Under the hull of a 200 kg underwater vehicle an acoustic transducer must look straight down, protected when the vehicle touches ground. Its head is 70 mm across and 36 mm high; above the head's shoulder rises an M33x1.5 stem, threaded from 27 to 47 mm over the shoulder, for a nut 6 mm high inside the hull. The flooded PVC hull is 5 mm thick and has a 44 mm hole on the transducer's axis and a 12 mm vent hole 67 mm ahead of it. Its bottom has a flat strip 47 mm wide, then bilges of 128 mm radius. It runs level until 100 mm ahead of the axis; from there, over a distance s, it rises by 80 × (s/445)² mm. The vehicle moves at up to 0.95 m/s and dives to 500 m. Yearly need: five.

The top has to fit a hull that curves both ways, and five a year pay for no mould, so this is a PA12 print with the hull's shape cut out of it, 0.1 mm clear for glue.

The block is 145 × 95 mm with 25 mm corners and reaches 60 mm below the level keel. The head sits in a 70.6 mm recess 39 mm deep, so its face lies 3 mm back and the fairing touches ground first. In a plain recess these 3 mm would trap up to 12 ml of air under the face at launch, and air blocks the sound. The foot therefore has two grooves 8 mm wide and 5 mm deep, one from the recess out through each long side. Their roofs lie 2 mm above the face, so the air leaves on whichever side is higher as the hull rolls.

A 43.6 mm spigot passes through the hull's hole and centres the piece while the glue sets. The nut bears on the spigot's end, 37 mm above the shoulder and well on the thread. It therefore clamps the print and not the thin hull.

Ahead of the transducer a 44 × 73 mm pocket saves material. It opens upwards under the vent hole and has a 6 mm hole in its floor, so it floods and drains.

The part in CadQuery (millimetres):

```python
"""Transducer fairing. x runs aft, with the transducer's axis at 1645; z runs up from the fairing's foot, with the level keel at 60."""

import math
import cadquery as cq

KEEL = 60
FUS_HALF = 152
FUS_MID = 200
FUS_DRAFT = 1.5
BILGE_R = 128
TAPER_X, TAIL_X, TAIL_R, AXIS_Z = 1545, 1990, 105, 245
RIM_Z = 415
FAIRING_X, FAIRING_SIZE, FAIRING_POCKET_X, TRANSDUCER_X = 1620, (145, 95, 25), 1578, 1645
STEM_D = 33
SPIGOT_D = 43.6


def cos(a):
    return math.cos(math.radians(a))


def tan(a):
    return math.tan(math.radians(a))


def fuselage_half(z):
    return FUS_HALF + (z - FUS_MID) * tan(FUS_DRAFT)


def fuselage_section(x, inset, top):
    """A U of two bilge arcs and flared sides. Aft of TAPER_X it closes in on the thruster along parabolas."""
    run = TAIL_X - TAPER_X
    u = max(x - TAPER_X, 0) / run
    rise, narrow = AXIS_Z - TAIL_R - KEEL, fuselage_half(AXIS_Z) - TAIL_R
    under, beside = (inset * math.hypot(1, 2 * u * d / run) for d in (rise, narrow))
    keel, less = KEEL + rise * u * u + under, narrow * u * u + beside / cos(FUS_DRAFT)
    radius = BILGE_R - (BILGE_R - TAIL_R + 3) * u * u - (under + beside) / 2
    upper, lower = fuselage_half(top) - less, fuselage_half(keel) - less
    return (
        cq.Sketch()
        .polygon([(-upper, top), (-lower, keel), (lower, keel), (upper, top), (-upper, top)])
        .vertices("<Y")
        .fillet(radius)
        .reset()
        .moved(cq.Location(cq.Vector(0, 0, x)))
    )


def fuselage_tail(inset=0, top=RIM_Z + 20, past=10):
    """The fuselage's outside aft of TAPER_X, or a surface that far inside it, before it is trimmed."""
    sections = [fuselage_section(TAPER_X + (TAIL_X + past - TAPER_X) * k / 6, inset, top) for k in range(7)]
    return cq.Workplane("YZ").placeSketch(*sections).loft()


FAIRING_TOP, TRANSDUCER_D, TRANSDUCER_Z = 76, 70, (3, 39)  # its face lies back in the fairing, clear of the ground
AIR_GROOVE = (8, 5)  # width, depth; reaches above the transducer's face


def at(x, z=0):
    return cq.Workplane("XY", origin=(x, 0, z))


length, width, corner_r = FAIRING_SIZE

fairing = (
    at(FAIRING_X)
    .rect(length, width)
    .extrude(KEEL + 25)
    .edges("|Z")
    .fillet(corner_r)
    .faces("<Z")
    .edges()
    .fillet(4)
    .cut(fuselage_tail(-0.1))
)

fairing = (
    fairing.union(at(TRANSDUCER_X).circle(SPIGOT_D / 2).extrude(FAIRING_TOP))
    .cut(at(TRANSDUCER_X).circle(TRANSDUCER_D / 2 + 0.3).extrude(TRANSDUCER_Z[1]))
    .cut(at(TRANSDUCER_X).rect(AIR_GROOVE[0], width + 2).extrude(AIR_GROOVE[1]))  # lets the air out through both long sides
    .cut(at(TRANSDUCER_X).circle(STEM_D / 2 + 0.2).extrude(FAIRING_TOP + 1))
)

pocket = at(FAIRING_POCKET_X, 6).rect(44, width - 22).extrude(KEEL + 25).edges("|Z").fillet(15)  # lightened
fairing = fairing.cut(pocket).cut(at(FAIRING_POCKET_X).circle(3).extrude(KEEL))

result = fairing
```
